I need the moving part of the inlet valve in a hand bilge pump. Datum: the port's axis on its flat seat, Y up, Z into the pump. The port is 31.2 mm across at the seat. The part is held above Y 16 by a bar whose face is 2.2 mm off the seat, with ridges that come down to 1.5 mm. The bar has two 3.2 mm pegs at X ±13, Y 18.5. Side arms leave 38.8 mm of width, and the ceiling is at Y 22.5. When shut, it may stand up to 10 mm into the pump. It should open inward on light suction, let leaves through, and close by itself. With the outlet blocked, 0.7 bar presses it over the port with 54 N. Water carries diesel, salt and grit. Make it for 20,000 pumps a year, one in each.

Nitrile stands diesel and seals on a plain seat, and a flap of it can be its own hinge. I compression mould it with the parting at the back, so no flash lies on the sealing face.

The disc is 36 mm across, which laps the port by 2.4 mm all round. It is 2 mm thick at the edge, so the ridges bite it by 0.5 mm.

At 2 mm all over, 54 N would push the middle into the port. So a cone 5 mm high stiffens it, ending at Y 14.5. Between the cone and the bar a thin band stays free, and the flap bends there.

The tab above is 34 mm wide. Its two holes are 2.4 mm for the 3.2 mm pegs, so they stretch on and hold the flap while it is being fitted.

CAD program (FreeCAD, mm):

```python
"""Inlet flap. It hangs by its tab and lies on the seat with z = 0; a thick middle keeps it flat"""

import FreeCAD as App
import Part
from FreeCAD import Vector

FLAP_R = 18
FLAP_T = 2
FLAP_HINGE = 16
TAB_HALF = 17
TAB_TOP = 21.5
PEG_HOLE = 2.4
PEG_X = 13
PEG_Y = 18.5

tab = Part.makeBox(2 * TAB_HALF, TAB_TOP, FLAP_T, Vector(-TAB_HALF, 0, 0))
tab = tab.makeFillet(2, [e for e in tab.Edges if e.BoundBox.ZLength > FLAP_T / 2])

middle = Part.makeCone(FLAP_HINGE - 0.5, 8, 5, Vector(0, -1, FLAP_T))

pegs = [
    Part.makeCylinder(PEG_HOLE / 2, FLAP_T + 2, Vector(x, PEG_Y, -1))
    for x in (PEG_X, -PEG_X)
]

flap = Part.makeCylinder(FLAP_R, FLAP_T).fuse(tab).cut(pegs).fuse(middle).removeSplitter()

result = flap
Part.show(result)
```
